- A friction joint lets the upper arm of a prosthesis be turned by hand. This piece lies between a clamping band and the two aluminium rims that the band holds together.
- Rims: face to face, 53.2 mm across and 4.4 mm high together at the edge. Their backs slope at 25° down to necks of 48.8 mm.
- Band: 9 mm wide, 70 mm outside, 66 mm bore with a flat 28 mm from the axis. It is slit 2 mm wide in the middle of that flat, and its screw pulls with 117 N.
- The piece must not turn in the band, and must go on after the rims have met.
- Motion: slow turning by hand, without stick or squeal.
- Overload: 68 N m of bending tries to part the rims.
- Needed: 100 a year.

The lining has to slide on hard aluminium and spring open over the rims, so I turn it from acetal. A V groove with 25° flanks takes both rims. It clears their edge and their necks by 0.2 mm, so only the cones touch, on a width of 2 mm.

A bed 9.2 mm wide is milled round the outside for the band, between two edges 0.9 mm thick. The bed copies the band's flat, which keeps the lining from turning. A 2 mm slit in that flat lines up with the band's own.

Behind most of the bed there are 6.2 mm of material to carry the bending, but at the flat only 1.2 mm remains. I count that stretch, 64° of the ring, as carrying nothing. The rims hinge on their far edge, 26.6 mm from the axis, and the lips pull in proportion to their distance from it. At worst the flat lies on the side that opens. The lips at its two ends, 48.3 mm from the hinge, then take 68,000 × 48.3 / (25.6 × 3,614) = 36 N/mm, where 3,614 mm² is the integral of (26.6 + 25.6 cos φ)² over the other 296°.

This load acts 4.3 mm inside the middle of the 6.2 mm wall, so the wall sees 36 / 6.2 + 6 × 36 × 4.3 / 6.2² = about 30 MPa. Acetal yields at about 65 MPa, so it holds. I would still proof-load a first piece.

The model, in OpenSCAD:

```openscad
// Band lining.

$fn = 192;

BAND_D = 70;
BAND_FOOT = 0.3;
BAND_H = 11;
BAND_SLIT = 2;
BAND_BORE = 66;
BAND_FLAT = 28;
LINING_EDGE = 0.9;
JOINT_FACE = 5.8;
NECK_R = 24.4;
RIM_R = 26.6;
RIM_H = 2.2;
RIM_SLOPE = tan(25);
eps = 0.01;

// The point at radius r on the cone of the lower (-1) or upper (1) rim.
function rim(side, r) = [r, JOINT_FACE + side * (RIM_H + (RIM_R - r) * RIM_SLOPE)];

LINING_LIP = NECK_R + 0.2;
LINING_GROOVE = RIM_R + 0.2;
BAND_TOP = BAND_FOOT + BAND_H;
BAND_BED = [BAND_FOOT + LINING_EDGE, BAND_TOP - LINING_EDGE];  // between the lining's two edges
LINING = [
    [LINING_LIP, BAND_FOOT],
    [BAND_D / 2, BAND_FOOT],
    [BAND_D / 2, BAND_TOP],
    [LINING_LIP, BAND_TOP],
    rim(1, LINING_LIP),
    rim(1, LINING_GROOVE),
    rim(-1, LINING_GROOVE),
    rim(-1, LINING_LIP)
];

module band_bore() {
    offset(r = 4) offset(delta = -4)
        difference() {
            circle(d = BAND_BORE);
            translate([BAND_FLAT, -BAND_D / 2]) square(BAND_D);
        }
}

module band_slit() {
    translate([0, -BAND_SLIT / 2, BAND_FOOT - eps])
        cube([BAND_D, BAND_SLIT, BAND_H + 2 * eps]);
}

module lining() {
    difference() {
        rotate_extrude() polygon(LINING);
        translate([0, 0, BAND_BED[0]])
            linear_extrude(BAND_BED[1] - BAND_BED[0])
                difference() {
                    circle(BAND_D);
                    band_bore();
                }
        band_slit();
    }
}

lining();
```
